This part takes the drive from a motor's pinion to a toy quadcopter's propeller. 800,000 a year, four per aircraft.

Datum: shoulder of the rotor shaft, where the part seats; z up, mm.

- Shaft above the shoulder: 1.2 across, knurled to 1.28, 4.5 long, pressed in from below. The shoulder is a cone, from 1.46 across at z 0 to 1.2 at z 0.25.
- Bush 3.0 across, its top at z -0.15; the part may rub on it.
- Pinion: acetal, 10 teeth, module 0.3, 20°, profile shift +0.35, axis 6.15 away, teeth from z -0.05 to 3.65. The part is lowered into mesh from above.
- Housing: floor at z -0.35, wall 6.1 from the axis.
- Propeller: socket 3.06 across with a flat 1.23 from the axis, from z 5.95 up to its roof at z 10.05. A 1.2 x 5 tapping screw enters through the roof, its tip at z 6.15.
- Torque 4 mN m at most, 14,000 rpm; reduction 3.1 to 1.

Gear and propeller mount are one acetal moulding, so the torque passes no extra joint.

The ratio gives 31 teeth, with a shift of -0.35 to suit the pinion and keep the centres. At 4 mN m the teeth carry 4 / 4.65 = 0.86 N on a face of 2 mm, of which the lowest 0.4 mm is pointed to slide into mesh. A recess leaves a web 1 mm thick between rim and hub. A boss 2.8 mm across and 0.4 mm high faces the bush and keeps the teeth at least 0.6 mm above the housing's floor.

The hub is 3.6 mm across with a bore of 1.18 mm, 0.1 mm less than the knurl, which bites into it. Above it stands a post 3 mm across with a flat 1.2 mm from the axis. The propeller seats on the post's end at z 10.05, not on the hub, so the screw clamps it firmly. The screw's 0.95 mm pilot starts where the shaft ends.

The part in build123d (millimetres):

```python
"""Rotor wheel."""

from functools import cache
from math import acos, cos, pi, radians, sin, tan
from build123d import *

WALL = 0.8  # of the housing's floor
DRAFT = 1.0  # degrees, on the hub
RIB_DRAFT = 0.6  # degrees, where pin() is given no other draft
LEAD_IN = 0.3
POD_FOOT = 19.5
POD_FLOOR = POD_FOOT + WALL
MODULE = 0.3
WHEEL_TEETH = 31
SHIFT, BACKLASH, DEDENDUM, PRESSURE_ANGLE = 0.35, 0.09, 1.4, 20
POINT_L, POINT_LAND, POINT_DROP = 0.4, 0.12, 0.15  # the teeth are pointed at the end that slides into mesh
BUSH_D = 3
BUSH_L = 2
BUSH_PROUD = 0.2
END_PLAY = 0.3
UPPER_BUSH_Z = POD_FLOOR + BUSH_PROUD - BUSH_L
WHEEL_Z = UPPER_BUSH_Z + BUSH_L + END_PLAY / 2
WHEEL_BOSS, WHEEL_FACE, WHEEL_HUB_D = 0.4, 2, 3.6
POST_D, POST_FLAT, POST_TOP, POST_KEY_L = 3, 1.2, 30.7, 4.4
SHAFT_GRIP = 4.5
STUB_D, STUB_GRIP = 1.2, 0.02  # the shaft's end: 1.28 over its knurl, so that it passes the bushes; it stretches the hub by 1.7 %
PROP_SCREW_PILOT = 0.95
UP = (Align.CENTER, Align.CENTER, Align.MIN)


def lean(height, angle=DRAFT):
    return height * tan(radians(angle))


def profile(points, plane=Plane.XZ):
    """A closed outline through (u, v) or (u, v, corner radius)."""
    with BuildSketch(plane) as sketch:
        with BuildLine():
            Polyline(*[p[:2] for p in points], close=True)
        make_face()
        for u, v, radius in (p for p in points if len(p) == 3):
            fillet(sketch.vertices().sort_by_distance((u, v, 0))[0], radius)
    return sketch.sketch


def pin(d, root, tip, mode=Mode.ADD, draft=RIB_DRAFT):
    """A drafted boss, or the hole that a drafted pin leaves, at the current places; d is its size at the tip."""
    with Locations(Location((0, 0, root), (0 if tip > root else 180, 0, 0))):
        Cone(d / 2 + lean(abs(tip - root), draft), d / 2, abs(tip - root), align=UP, mode=mode)


def bore(d, z0, z1, mode=Mode.SUBTRACT):
    """A plain cylinder from z0 up to z1 at the current places."""
    with Locations((0, 0, z0)):
        Cylinder(d / 2, z1 - z0, align=UP, mode=mode)


def mouth(d, z, way):
    """The lead-in of a bore that opens at z; way is +1 if it opens upward."""
    pin(d - LEAD_IN, z, z - way * 1.5 * LEAD_IN, Mode.SUBTRACT, draft=45)


def teeth(count, shift, z, pointed=False):
    """An involute gear's outline, with a tooth on +x; pointed gives what is left of it at the teeth's pointed end."""
    pitch, angle = MODULE * count / 2, radians(PRESSURE_ANGLE)
    base, root = pitch * cos(angle), pitch - MODULE * (DEDENDUM - shift) - pointed * POINT_DROP / 3
    tip = pitch + MODULE * (1 + shift - 0.1 * (shift > 0)) - pointed * POINT_DROP
    involute = lambda r: tan(acos(base / r)) - acos(base / r)
    flank = lambda r: (MODULE * (pi / 2 + 2 * shift * tan(angle)) - BACKLASH / 2) / (2 * pitch) + involute(pitch) - involute(max(r, base))
    half = lambda r: POINT_LAND / (2 * r) if pointed else flank(r)
    polar = lambda r, a: (r * cos(a), r * sin(a))
    radii = [root, *(base + (tip - base) * k / 4 for k in range(5))]
    with BuildSketch(Plane.XY.offset(z)) as sketch:
        with BuildLine():
            for k in range(count):
                mid, step = 2 * pi * k / count, 2 * pi / count
                rise, fall = [polar(r, mid - half(r)) for r in radii], [polar(r, mid + half(r)) for r in radii[::-1]]
                Spline(*rise)
                ThreePointArc(rise[-1], polar(tip, mid), fall[0])
                Spline(*fall)
                ThreePointArc(fall[-1], polar(root, mid + step / 2), polar(root, mid + step - half(root)))
        make_face()
    return sketch.sketch


def gear(count, shift, square, pointed):
    """A toothed blank, from the height of its square end to that of its pointed one."""
    full = pointed + (POINT_L if square > pointed else -POINT_L)
    with BuildPart() as part:
        loft([teeth(count, shift, square), teeth(count, shift, full), teeth(count, shift, pointed, True)], ruled=True)
    return part.part


@cache
def make_rotor_wheel():
    """The large gear, with the post that carries the propeller."""
    top, face = POST_TOP - WHEEL_Z, WHEEL_BOSS + WHEEL_FACE
    with BuildPart() as part:
        add(gear(WHEEL_TEETH, -SHIFT, face, WHEEL_BOSS))
        revolve(profile([(WHEEL_HUB_D / 2 + 0.1, face), (WHEEL_HUB_D / 2 + 0.25, face - 1), (3.1, face - 1), (3.3, face)]), Axis.Z, mode=Mode.SUBTRACT)
        bore(BUSH_D - 0.2, 0, WHEEL_BOSS, Mode.ADD)
        pin(WHEEL_HUB_D, face, top - POST_KEY_L, draft=DRAFT)
        bore(POST_D, top - POST_KEY_L, top, Mode.ADD)
        chamfer(part.edges().group_by(Axis.Z)[-1], 0.2)
        with Locations((POST_FLAT, 0, top - POST_KEY_L)):
            Box(1, POST_D, POST_KEY_L, align=(Align.MIN, Align.CENTER, Align.MIN), mode=Mode.SUBTRACT)
        bore(STUB_D - STUB_GRIP, 0, SHAFT_GRIP)
        mouth(STUB_D - 0.1, 0, -1)
        bore(PROP_SCREW_PILOT, SHAFT_GRIP, top)
    return part.part


result = make_rotor_wheel()
```
